We need the tube on which the rear half of a vineyard tractor rolls against the front half: ±15°, slow, greased, muddy. A second one on the front gear case only carries a shaft, so 300 a year.

Measure from the gear case's end face. The case offers a 71.99 bore, free for 5 mm, and eight M16 threads on a 164 circle. An 8 mm dowel stands at radius 82, 22.5° from the nearest thread. Two flanged bushes, bore 130.25 and flanges 168 across, fill 151.6 mm between 38 and 190. At 190 sits a thrust ring with six M10 screws on a 110 circle, and an 8 mm dowel on the same circle, 30° from a screw. The ring centres on a 50 × 90 × 20 ball bearing that must stand 3 mm out. A 50 mm shaft turns inside. Worst bending at the case end: 17 kNm.

Bending sets the section. At the root, 129.9 outside and 60 inside give 205,000 mm³, so 17 kNm makes 83 MPa, easy for C45. The piece is round throughout, so it is turned from heavy tube, then drilled and tapped.

A 71.94 spigot, 4.5 long, centres it in the case. The bore is free for just 5, so a spigot of the full 5 would leave no gap: 0.1 too long, it would press on the case's ball bearing before the flange seats. At 4.5 it stays 0.5 clear. The flange is 190 across and 20 thick, with eight 17.5 holes and one for the dowel. M16 cap screws have heads 16 high, and the bushes' 168 flanges would rub on them. A collar 139 across and 18 long holds the flanges off.

That leaves 152 mm of running surface for 151.6 of bushes, so 0.4 of end play, with 0.35 of clearance on the diameter.

At the far end the 89.99 bearing seat is 17 deep, which leaves the 3 mm standing out. The bore behind it is 78: a shoulder for the outer ring that clears the inner one. The M10 threads sit mid-wall, with 5 mm on each side.

The model, in build123d:

```python
"""Pivot sleeve. z = 0 is the spigot's end; the gear case's end face lies at z = 4.5."""

import math
from build123d import *

PITCH = {3: 0.5, 4: 0.7, 5: 0.8, 6: 1, 8: 1.25, 10: 1.5, 12: 1.75, 16: 2, 20: 2.5}  # metric coarse
CLEAR = {3: 3.4, 4: 4.5, 5: 5.5, 6: 6.6, 8: 9, 10: 11, 12: 13.5, 16: 17.5, 20: 22}
CORE = {3: 2.5, 4: 3.3, 5: 4.2, 6: 5, 8: 6.8, 10: 8.5, 12: 10.2, 16: 14, 20: 17.5}
FINE = 1.5  # pitch of fine threads, of which this piece has none
SLEEVE_PCD = 164
RING_PCD = 110
SLEEVE_L = 190
SLEEVE_D = 130
SEAT_90 = 89.99
SEAT_72 = 71.99
X = Vector(1, 0, 0)
Z = Vector(0, 0, 1)
SUB = Mode.SUBTRACT


def polar(r, degrees, about=(0, 0)):
    return about[0] + r * math.cos(math.radians(degrees)), about[1] + r * math.sin(math.radians(degrees))


def ring_of(pcd, count, start=0):
    return [polar(pcd / 2, start + 360 * k / count) for k in range(count)]


def tan(degrees):
    return math.tan(math.radians(degrees))


def toward(at, way, x=None):
    """The place whose z points along way, with its y upward where it can be."""
    way = Vector(way).normalized()
    return Plane(Vector(at), x or (Z.cross(way) if abs(way.Z) < 0.999 else X), way).location


def spun(*points):
    """The solid turned from points (r, z)."""
    return Solid.revolve(Face(Wire.make_polygon([(r, 0, z) for r, z in points])), 360, Axis.Z)


def tap_drill(d, depth, fine=False):
    """The diameter and the depth of the hole under a blind thread."""
    return (d - FINE, depth + 3 * FINE) if fine else (CORE[d], depth + 3 * PITCH[d])


def bore(d, depth, way, *spots):
    """Plain holes from spots on a face that looks along way."""
    add([toward(at, way) * spun((0, 1), (d / 2, 1), (d / 2, -depth), (0, -depth)) for at in spots], mode=SUB)


def tap(d, depth, way, *spots, fine=False):
    """Blind threads, with the tap drill's run-out and point."""
    core, deep = tap_drill(d, depth, fine)
    tool = spun((0, 1), (d / 2, 1), (d / 2, -depth), (core / 2, -depth), (core / 2, -deep), (0, -deep - core / 2 / tan(59)))
    add([toward(at, way) * tool for at in spots], mode=SUB)


def contour(steps, edge, inside=False):
    """Points (r, z) along steps (diameter, end), from z = 0, with each free edge broken."""
    points, z, way = [], 0, 1 if inside else -1
    for k, (d, end) in enumerate(steps):
        for at, other, into in ((z, steps[k - 1][0] if k else None, 1), (end, steps[k + 1][0] if k + 1 < len(steps) else None, -1)):
            free = edge and (other is None or (other - d) * way > 2 * edge)
            points += [(d / 2 + way * edge, at), (d / 2, at + into * edge)][::into] if free else [(d / 2, at)]
        z = end
    return points


def turned(outside, inside=(), edge=0.5):
    length = outside[-1][1]
    return spun(*contour(outside, edge), *(contour(inside, edge, True)[::-1] if inside else [(0, length), (0, 0)]))


SLEEVE_SCREWS = ring_of(SLEEVE_PCD, 8, 22.5)
PIN_D, PIN_L, SLEEVE_PIN, RING_PIN = 8, 20, (SLEEVE_PCD / 2, 0), (RING_PCD / 2, 0)  # one dowel clocks the sleeve on the case, and one the thrust ring on the sleeve
PIN_SEAT, PIN_FIT, PIN_DEPTH = PIN_D - 0.02, PIN_D + 0.02, PIN_L / 2 + 3


def pin_seat(at):
    add(Pos(at) * spun((0, 1), (PIN_SEAT / 2, 1), (PIN_SEAT / 2, -PIN_DEPTH), (0, -PIN_DEPTH - PIN_SEAT / 2 / tan(59))), mode=SUB)


SLEEVE_SPIGOT, SLEEVE_COLLAR = 4.5, 18  # the spigot ends 0.5 short of the case's ball bearing; the collar keeps the pivot's bush off the screws' heads
RING_PILOT = 3  # so far the 6210 bearing stands out of the sleeve, and centres the thrust ring
SLEEVE = ([(SEAT_72 - 0.05, SLEEVE_SPIGOT), (190, SLEEVE_SPIGOT + 20), (139, SLEEVE_SPIGOT + 20 + SLEEVE_COLLAR), (SLEEVE_D - 0.1, SLEEVE_SPIGOT + SLEEVE_L)],
          [(60, 100), (78, SLEEVE_SPIGOT + SLEEVE_L + RING_PILOT - 20), (SEAT_90, SLEEVE_SPIGOT + SLEEVE_L)], 1)

top = SLEEVE_SPIGOT + 20
with BuildPart() as sleeve:
    add(turned(*SLEEVE))
    bore(CLEAR[16], 21, Z, *[(x, y, top) for x, y in SLEEVE_SCREWS])
    bore(PIN_FIT, 21, Z, (*SLEEVE_PIN, top))
    tap(10, 22, Z, *[(x, y, SLEEVE_SPIGOT + SLEEVE_L) for x, y in ring_of(RING_PCD, 6, 30)])
    pin_seat((*RING_PIN, SLEEVE_SPIGOT + SLEEVE_L))

result = sleeve.part
```
